Welding current that strays into a robot's wrist damages its bearings. This part joins the torch's collision sensor to the tool flange and keeps the two electrically apart, at up to about 100 V.

Datum is the flange's face and axis:
- Flange: 50 mm across, with a 25 mm pilot bore 6 mm deep and four M6 threads on a 40 mm circle, at 45° to the pin.
- A 6 mm steel pin, 20 mm off the axis, stands 13 mm proud.
- Wrist's metal cap: 63 mm across, 15 mm behind the flange's face.
- Sensor: metal, 76 mm across, with four holes for M5 on a 65 mm circle, the first in line with the pin.
- At least 2 mm of air between metal parts of the two sides.

With the wrist bent square, axis 4 (110 N m) and axis 5 (80 N m) act at right angles and together can load the joint with 136 N m in bending. Heat and spatter are near. 1,000 a year.

Phenolic laminate insulates, stands heat and stays stiff under a screw, so the part is turned from a blank sawn out of 25 mm laminate plate, and drilled. Its layers then lie flat under the screws; in rod they run along the axis, where drilling and bending can split them. Laminate cannot hold a good thread, so every screw passes through.

The disc is 76 mm across, like the sensor, and 16 mm thick. A 4 mm spigot centres it in the flange. The M6 heads lie in 19 mm recesses, 10 mm deep. With a 1.6 mm washer they end 2.4 mm below the sensor, and the pin ends 3 mm below it. Washers of 18 mm spread about 5 kN over 220 mm², or 23 MPa, on the 6 mm left beneath.

The 136 N m pulls hardest when it bends the joint straight over one screw: 136 / (2 × 0.020) = 3.4 kN, still under that clamp. The sensor's M5 screws take nuts behind the disc, where washer and nut fill 5.7 mm of the 15 mm before the wrist's cap. With 10 mm washers they stay 2.5 mm outside the flange.

CAD program (FreeCAD, mm):

```python
"""Insulating adapter. z = 0 is the spigot's end and z runs toward the sensor; the flange's face lies at z = 4, and the pin on +x."""

import math
import FreeCAD as App
import Part
from FreeCAD import Vector

Z = Vector(0, 0, 1)
LEAD_IN = 0.5
SLIP = 0.03
CLEAR = {2.5: 2.9, 3: 3.4, 4: 4.5, 5: 5.5, 6: 6.6, 8: 9, 10: 11, 12: 13.5, 16: 18.5, 20: 24}
TOOL_CIRCLE = 40  # ISO 9409-1-40-4-M6
ADAPTER_T = 16
ADAPTER_SUNK = 10
SENSOR_D = 76
SENSOR_CIRCLE = 65

SPIGOT_D = 25 - SLIP
SPIGOT_LONG = 4
LONG = SPIGOT_LONG + ADAPTER_T


def ring(d, count, start=0):
    angles = [math.radians(start + 360 * k / count) for k in range(count)]
    return [(d / 2 * math.cos(a), d / 2 * math.sin(a)) for a in angles]


def holes(spots, d, deep):
    """Holes of a depth from the sensor's side, at spots (x, y)."""
    return [Part.makeCylinder(d / 2, deep + 1, Vector(x, y, LONG - deep), Z) for x, y in spots]


# half section of (radius, z), with a lead-in at each outer edge
half = [(0, 0),
        (SPIGOT_D / 2 - LEAD_IN, 0),
        (SPIGOT_D / 2, LEAD_IN),
        (SPIGOT_D / 2, SPIGOT_LONG),
        (SENSOR_D / 2 - LEAD_IN, SPIGOT_LONG),
        (SENSOR_D / 2, SPIGOT_LONG + LEAD_IN),
        (SENSOR_D / 2, LONG - LEAD_IN),
        (SENSOR_D / 2 - LEAD_IN, LONG),
        (0, LONG)]
profile = Part.Face(Part.makePolygon([Vector(r, 0, z) for r, z in half + half[:1]]))
part = profile.revolve(Vector(0, 0, 0), Z, 360)

cuts = {"counterbores": holes(ring(TOOL_CIRCLE, 4, 45), 19, ADAPTER_SUNK),
        "screws": holes(ring(TOOL_CIRCLE, 4, 45), CLEAR[6], ADAPTER_T + 1),
        "pin hole": holes([(TOOL_CIRCLE / 2, 0)], 6.1, ADAPTER_T + 1),
        "sensor screws": holes(ring(SENSOR_CIRCLE, 4), CLEAR[5], ADAPTER_T + 1)}

for cut in cuts.values():
    for hole in cut:
        part = part.cut(hole)

result = part
Part.show(result)
```
